Design the moving jaw of a gripper that has no motor. The arm's swing pushes the gripper toward −y onto a vial's neck; this jaw gives way, then closes behind the neck.

Origin: the held vial's axis, 2 mm below its cap; x toward the fixed jaw, z up; millimetres.

- Vial: necks 7.5 to 8.6, usually 8.4; cap 11. Neighbours stand 14.5 away, up to 12° off x.
- Fixed jaw: touches the neck at x = 4.25. Above it, a flat face at x = 6.5 is free for a stop at z 19 to 29.
- Pivot: 2 × 8 grooved pin along y at x = −2.5, z = 32.5, turning in two lugs 3.4 apart, centred on y = 0.5.
- Spring: bore 3.2, at y = −1.5, z = 45; pushes toward −x with 3.3 N closed, 3.8 N open.
- Gripper's cover: outer face x = −6.3, slotted for pivot and spring. Its lower edge is at z = 27.5, but its front wall, y = −5.5 to −3.8, reaches down to z = 16.5. A screw head 4.2 wide stands 1.8 proud of the outer face at y = 3.5, z = 49.5.
- Opening: 4.3° at most.
- Cleaning: 70% ethanol.
- Volume: 3,000 a year.

A lever does this job: the spring acts 12.5 mm above the pivot and the jaw 31.5 mm below it, so 3.3 N becomes 3.3 × 12.5 / 31.5 = 1.3 N at the jaw.

Closed, the throat is 6.6 mm wide. An 8.4 mm neck spreads it by 1.8 mm, and a vee then closes behind the neck and presses it into the fixed jaw. A post across to the body sets the closed position.

The blade runs outside the cover with a 1.6 mm gap, as its top swings in by 1.5 mm at full opening. Its tip tapers, and above the ledge its leading edge is cut back, to pass the neighbour's cap. The open finger may still brush that cap, which must be tried.

Moulded acetal slides easily over the glass. Just under the pivot lug the blade is 6.9 × 1.7 mm: 1.5 × 28.8 / 3.3 = 13 MPa, well below acetal's yield near 60 MPa. The pin's hole crosses the mould's pull, so it is drilled.

The model, in build123d:

```python
"""Finger. The held vial's axis stands at x = 0, y = -14.5 here; z = 0 lies 2 mm below its cap."""

from functools import cache
from build123d import *

XY = Plane.XY
XZ = Plane.XZ
YZ = Plane.YZ
CUT = Mode.SUBTRACT
VIAL_Y = -14.5
BACK_IN = 6.5
FINGER_IN = -7.9
FINGER_OUT = -9.6
FINGER_CHEEK = -5.3
FINGER_TIP = -6.45
LEDGE_T = 2
FINGER_PIVOT = (-2.5, 32.5)
PIVOT_D = 2
JAW_SPRING_AT = (-16, 45)


def outline(points, r=0, inset=0):
    with BuildSketch() as sketch:
        Polygon(*points, align=None)
        if inset:
            offset(amount=-inset, kind=Kind.INTERSECTION)
        if r:
            fillet(sketch.vertices(), r)
    return sketch.sketch


def rect(u0, u1, v0, v1, r=0):
    return outline([(u0, v0), (u1, v0), (u1, v1), (u0, v1)], r)


def discs(spots, d):
    with BuildSketch() as sketch:
        with Locations(*spots):
            Circle(d / 2)
    return sketch.sketch


def pad(plane, sketch, start, end, draft=0, mode=Mode.ADD):
    """Extrudes a sketch from start to end on the axis square to its plane; the sides lean in by draft."""
    axis, solids = Vector(*map(abs, plane.z_dir)), []
    way = axis * (end - start)
    for face in sketch.faces():
        solid = Solid.extrude(Pos(axis * start) * plane.location * face, way)
        sides = [f for f in solid.faces() if abs(f.normal_at().dot(axis)) < 0.5]
        solids.append(solid.draft(sides, Plane(axis * start, z_dir=way), draft) if draft else solid)
    return add(solids, mode=mode)


JAW_SIDE = [(-19, 14.5), (-15.5, 14.5), (-15.5, 3.5), (-20.5, 2), (-20.5, 0), (-9.5, 0), (-8.5, 22)]
FORK_Y = (-18, -15.7, -12.3, -10)


def cheek(blade, top):
    """The part of a jaw's blade that is thickened toward the vial."""
    return blade & (rect(-21, -8, 0, 10) + rect(-17.5, -8, 0, top))


@cache
def finger_moulding():
    apex, nose, half = -3.85, -2.35, 2.6  # it presses on necks of 7.5 to 8.6
    blade = outline([(-8.5, 27), (-12.3, 30), (-12.3, 37), (-13.6, 40), (-13.6, 53), (-19, 53), *JAW_SIDE[:-1]], 0.6)
    with BuildPart() as finger:
        pad(YZ, blade, FINGER_IN, FINGER_OUT)
        pad(YZ, cheek(blade, 26.5), FINGER_IN, FINGER_CHEEK)
        ledge = outline([(FINGER_IN, -20.4), (FINGER_CHEEK, -20.4), (nose, VIAL_Y - half), (apex, VIAL_Y), (nose + 0.5, VIAL_Y + half + 0.9), (nose + 0.5, -9.6), (FINGER_IN, -9.6)])
        pad(XY, ledge, 0, LEDGE_T)  # its vee closes behind the neck and presses it into the fixed jaw
        pad(XZ, outline([(FINGER_OUT, 22), (FINGER_OUT, 0), (FINGER_TIP, 0)]), -21, -8, mode=CUT)
        # pivot lug, closing stop and spring pip
        pad(YZ, rect(FORK_Y[1] + 0.2, FORK_Y[2] - 0.2, 29.8, 35.2), FINGER_IN, 0, 0.6)
        pad(YZ, rect(-15.2, -12.8, 20, 22.5), FINGER_CHEEK, BACK_IN, 0.6)
        pad(YZ, discs([JAW_SPRING_AT], 2.8), FINGER_IN, FINGER_IN + 2, 3)
    return finger.part


with BuildPart() as finger:
    add(finger_moulding())
    pad(XZ, discs([FINGER_PIVOT], PIVOT_D), FORK_Y[1], FORK_Y[2], mode=CUT)

result = finger.part
```
